Two polyurethane buffers that stop a robot's lower arm stand side by side on a cast face, and this common plate lies under both and raises them by 2 mm, which the stop angle allows for. From the middle of the pair, the buffers are 60 mm across at 31 mm to each side, with M12 studs that reach 13 mm below their feet into the casting; the face runs 36 mm toward the shoulder and 40 mm away from it, and another buffer of the same size stands in line, 102 mm to one side. The arm's drive can press the pair with 41 kN, indoors in dust; 300 plates are needed a year.

The height is given, so this is a flat 2 mm blank, laser-cut from S235 and zinc-plated. More thickness would cost thread: the studs have 13 mm, and 11 are left in the casting.

The plate must lie under the whole of both feet. It runs from 32 mm on the shoulder side to 35 mm on the other, inside the cast face, and is 128 mm wide at the buffers, 3 mm beyond them at each side. Toward the shoulder it widens to 140. At that width all through, it would come within 2 mm of the neighbouring buffer; the narrower part keeps 8.

Two 13.5 mm holes pass the studs. The load of 41 kN on two 60 mm feet is about 7 MPa, so strength decides nothing here.

The model, in OpenSCAD:

```openscad
// Buffer plate.

$fn = 96;

eps = 0.5;
sides = [1, -1];
clear_12 = 13.5;  // clearance hole for the M12 shoulder buffer
pitch = 62;
plate = 2;

// corners: x, y, radius
outline = [
    [-32, -70, 4], [-14, -70, 4], [-6, -64, 6], [35, -64, 10],
    [35, 64, 10], [-6, 64, 6], [-14, 70, 4], [-32, 70, 4]
];

function xy(p) = [p[0], p[1]];
function unit(v) = v / norm(v);

// The arc that rounds corner p between its neighbours
function corner_arc(before, p, after) =
    let (
        a = unit(xy(before) - xy(p)),
        b = unit(xy(after) - xy(p)),
        turn = cross(b, a),
        r = p[2] * sign(turn),
        centre = xy(p) + (a + b) * p[2] / abs(turn),
        start = atan2(a[0], -a[1]),
        sweep = sign(turn) * (180 - acos(a * b)),
        steps = ceil($fn * abs(sweep) / 360)
    )
    [for (k = [0 : steps])
        let (angle = start + sweep * k / steps)
        centre + r * [cos(angle), sin(angle)]];

// Counter-clockwise corners (x, y, radius) as a rounded outline
function rounded(corners) =
    let (n = len(corners))
    [for (i = [0 : n - 1])
        each corner_arc(corners[(i + n - 1) % n], corners[i], corners[(i + 1) % n])];

module buffer_plate() {
    difference() {
        linear_extrude(height = plate)
            polygon(rounded(outline));
        for (side = sides)
            translate([0, side * pitch / 2, -eps])
                cylinder(d = clear_12, h = plate + 2 * eps);
    }
}

buffer_plate();
```
